Design the hollow shaft that lifts a microscope stage by its rack, about 30 mm a turn. Measure along its axis from the middle of the rack. The rack has module 0.4 and 20 degree teeth, is 14 mm wide, and its pitch line lies 4.8 mm from the axis. A 6 mm shaft turns inside, full length; its 10 mm flange begins at -11. A bush with an 8.07 mm bore carries the outside from 14 to 26.3. A gear with a 7.97 mm bore, from 26.5 to 32.5, must be fixed on to drive it, and a knob's web turns past at 33. The shaft is put in through a 12 mm hole before the bush. The stage's weight asks 35 N mm; a slipping clutch limits the torque to 300 N mm. The running fits are greased. Yearly need: 20,000.

A pitch line at 4.8 mm and module 0.4 give 24 teeth, or 30.2 mm a turn. The teeth are 10.4 mm over their tips and pass through the 12 mm hole.

The shaft is turned from free-cutting steel. Outside it is 8 mm, which runs in the bush and takes the gear as a 0.03 mm press fit. The bore is reamed to 6.07 mm in the same set-up as the journal, so the 0.97 mm wall stays even. At 300 N mm the tube sees only 4.5 MPa in torsion.

The teeth are hobbed over 14 mm. Their root is 8.6 mm, above the 8 mm journal, so the hob runs out without touching it. The worst tooth load is 300 / 4.8 = 62 N, or 62 / (14 x 0.4 x 0.34) = 33 MPa.

The ends lie at -10.9 and 32.8, clear of flange and web by 0.1 and 0.2 mm. A small chamfer leads the gear on.

The part in CadQuery (millimetres):

```python
"""Pinion shaft."""

from math import acos, cos, degrees, pi, radians, sin, tan
import cadquery as cq

MODULE, BACKLASH = 0.4, 0.05
FOCUS_TEETH = 24
RACK_W = 14
SHAFT_D = 6
PINION_JOURNAL = 8
BUSH_END = 14
WEB_Z = (33, 36)


def polar(r, angle):
    return r * cos(radians(angle)), r * sin(radians(angle))


def gear(teeth):
    """Involute outline at 20 degrees, with a tooth on +x."""
    pitch_r = MODULE * teeth / 2
    base, root, tip = pitch_r * cos(radians(20)), pitch_r - 1.25 * MODULE, pitch_r + MODULE
    low = max(base, root + 0.1)
    middle = (low + tip) / 2

    def involute(r):
        angle = acos(min(1, base / r))
        return tan(angle) - angle

    def half(r):
        return degrees((MODULE * pi / 2 - BACKLASH) / (2 * pitch_r) + involute(pitch_r) - involute(r))

    def side(r, way, n):
        return polar(r, n * 360 / teeth + way * half(max(r, low)))

    profile = cq.Workplane("XY").moveTo(*side(root, -1, 0))
    for k in range(teeth):
        profile = (
            profile.lineTo(*side(low, -1, k))
            .threePointArc(side(middle, -1, k), side(tip, -1, k))
            .lineTo(*side(tip, 1, k))
            .threePointArc(side(middle, 1, k), side(low, 1, k))
            .lineTo(*side(root, 1, k))
            .lineTo(*side(root, -1, k + 1))
        )
    return profile.close()


PINION_HALF = RACK_W / 2
THRUST_Z = (-BUSH_END, 3 - BUSH_END)
SHAFT_Z = (THRUST_Z[1] + 0.1, WEB_Z[0] - 0.2)
BUSH_PLAY = 0.07
BUSH_BORE = SHAFT_D + BUSH_PLAY

shaft = (
    cq.Workplane("XY", origin=(0, 0, SHAFT_Z[0]))
    .circle(PINION_JOURNAL / 2)
    .extrude(SHAFT_Z[1] - SHAFT_Z[0])
    .faces(">Z")
    .chamfer(0.3)
    .union(gear(FOCUS_TEETH).extrude(PINION_HALF, both=True))
    .faces(">Z")
    .workplane()
    .hole(BUSH_BORE)
)

result = shaft
```
